Four upright posts guide the floating bell of an outdoor gas holder. Heights count from the top of the concrete plinth, where each post is grouted into a pocket 121 square and 200 deep, on a radius of 1,920. The tank's rim props it from inside at 3,290 to 3,340, at a radius of 1,860. A rafter 120 deep and 80 wide rises toward the middle at 26°, its centre line 5,270 up at the post's axis. A flanged wheel with a groove of 130 runs along the inner face from 3,460 to 5,160, its tread at a radius of 1,854, and presses with up to 4 kN in a storm. That makes 80 posts a year.

The post is both a column and a track, so it needs a flat, straight face. Square hollow section of S235, 120 × 120 × 6, has one as rolled. It fits the pocket, and leaves the wheel 6 in front and 5 at each flange.

Wind bends it most if the rafter gives no help: 4 kN at 1.82 m above the rim is 7.3 kN m, which makes 74 MPa in a section of 99 cm³. With the rafters holding, it is far less.

The length on the axis is 5,403 with the cap, of which 200 stands in the grout; the section itself is sawn to 5,398. Its foot is square and its top at 26°, so the rafter lies flat on the cap and can be welded to it all round. Two saw cuts and one plate make the whole part.

The cap, a 5 mm plate 120 wide and 133 long, is welded tight on the sawn top to keep out the rain. The rafter alone would not: it is 80 wide and the bore 108, which leaves a gap of 14 on each side. Water would stand in the post, rust it from within and could split it in a frost. Two strips beside the rafter would close the gaps too, but could only be welded on site, 5 m up; the cap is welded on in the workshop.

The part in CadQuery (millimetres):

```python
"""Holder post. z = 0 is its foot, 200 below the top of the plinth; +x points away from the tank.
HOLDER_BASE, the top of the plinth, and RAFTER_Z count from the underside of the floor slab."""

from math import cos, radians, tan
import cadquery as cq

HOLDER_BASE = 660
POST = (120, 120, 6)
POST_GROUT = 200
RAFTER, RAFTER_SLOPE, RAFTER_Z = (120, 80, 5), 26, 5930  # RAFTER_Z: of its middle over the post
CAP_T = 5  # the plate under the rafter, which keeps the rain out of the post


def hollow_section(section, length, start=0, end=0):
    """Rectangular tube (w along x, h along y, wall) along z; a mitred end rises by its angle toward +x."""
    w, h, wall = section
    start_rise = w / 2 * tan(radians(start))
    end_rise = w / 2 * tan(radians(end))
    spare = 2 * max(abs(start_rise), abs(end_rise))
    bore = (
        cq.Workplane("XY")
        .workplane(offset=-spare)
        .rect(w - 2 * wall, h - 2 * wall)
        .extrude(length + 2 * spare)
    )
    return (
        cq.Workplane("XZ")
        .polyline([
            (-w / 2, -start_rise),
            (w / 2, start_rise),
            (w / 2, length + end_rise),
            (-w / 2, length - end_rise),
        ])
        .close()
        .extrude(h / 2, both=True)
        .cut(bore)
    )


seat = RAFTER_Z - RAFTER[0] / 2 / cos(radians(RAFTER_SLOPE))

top = seat - HOLDER_BASE + POST_GROUT
sawn = top - CAP_T / cos(radians(RAFTER_SLOPE))  # length of the section under its cap
half, fall = POST[0] / 2, POST[0] / 2 * tan(radians(RAFTER_SLOPE))
cap = (
    cq.Workplane("XZ")
    .polyline([
        (-half, sawn + fall),
        (half, sawn - fall),
        (half, top - fall),
        (-half, top + fall),
    ])
    .close()
    .extrude(POST[1] / 2, both=True)
)

result = hollow_section(POST, sawn, 0, -RAFTER_SLOPE).union(cap)
```
